A battery door in a soccer robot's side is hinged along its top and must be held shut near both lower corners, yet open by hand in seconds. Door and surrounding panel are flush. At each corner a pivot screw of M3 stands in the panel, 9.5 mm outside the door's edge. Level with it, 23 mm away on the door, is a fixed screw head 5.5 mm across and 3 mm high. A spring washer on the pivot gives friction. In a collision the battery can press the door outward with 30 N at each corner. The part may stand out 20 mm at most. Left and right corners both occur, and the yearly need is twelve.

A hook that turns on the pivot lies across the door's edge and holds it in by its own stiffness. Its notch drops over the screw head from above, so weight and friction both keep it shut.

The notch is 6 mm wide, 0.25 mm clear at each side of the head, and follows an arc of 23 mm about the pivot so that it does not jam on the way down. The hub is 13 mm wide. The far end swells to 17 mm, which leaves metal round the notch and gives a finger something to lift.

It is laser cut from 2 mm 5052. With 30 N at the screw head, the 9.8 mm of metal beside the pivot hole carries at most 30 x 23 / 6.5 = 106 MPa, against some 190 at yield. Being flat, the same piece turned over serves the opposite corner. It is tumbled, because fingers touch its edges, and painted grey.

CAD program (CadQuery, mm):

```python
"""Door latch. A hook: it lies across the door's edge, and its notch drops over the keeper."""

from math import acos, atan2, cos, degrees, hypot, radians, sin
import cadquery as cq

LATCH_L, LATCH_W, LATCH_T, LATCH_NOTCH = 23, 13, 2, 6
LATCH_HEAD, LATCH_HEAD_D = (24, 4), 17


def polar(r, angle, center=(0, 0)):
    return center[0] + r * cos(radians(angle)), center[1] + r * sin(radians(angle))


reach, hub, head = hypot(*LATCH_HEAD), LATCH_W / 2, LATCH_HEAD_D / 2
lean = degrees(acos((hub - head) / reach))
tilt = degrees(atan2(LATCH_HEAD[1], LATCH_HEAD[0]))

body = (
    cq.Workplane("XY")
    .moveTo(*polar(hub, tilt + lean))
    .threePointArc(polar(hub, tilt + 180), polar(hub, tilt - lean))
    .lineTo(*polar(head, tilt - lean, LATCH_HEAD))
    .threePointArc(polar(head, tilt, LATCH_HEAD), polar(head, tilt + lean, LATCH_HEAD))
    .close()
    .moveTo(0, 0)
    .circle(3.2 / 2)
    .extrude(LATCH_T / 2, both=True)
)

inner, outer = LATCH_L - LATCH_NOTCH / 2, LATCH_L + LATCH_NOTCH / 2
notch = (
    cq.Workplane("XY")
    .moveTo(*polar(inner, -30))
    .threePointArc(polar(inner, -15), (inner, 0))
    .threePointArc((LATCH_L, LATCH_NOTCH / 2), (outer, 0))
    .threePointArc(polar(outer, -15), polar(outer, -30))
    .close()
    .extrude(LATCH_T, both=True)
)

result = body.cut(notch)
```
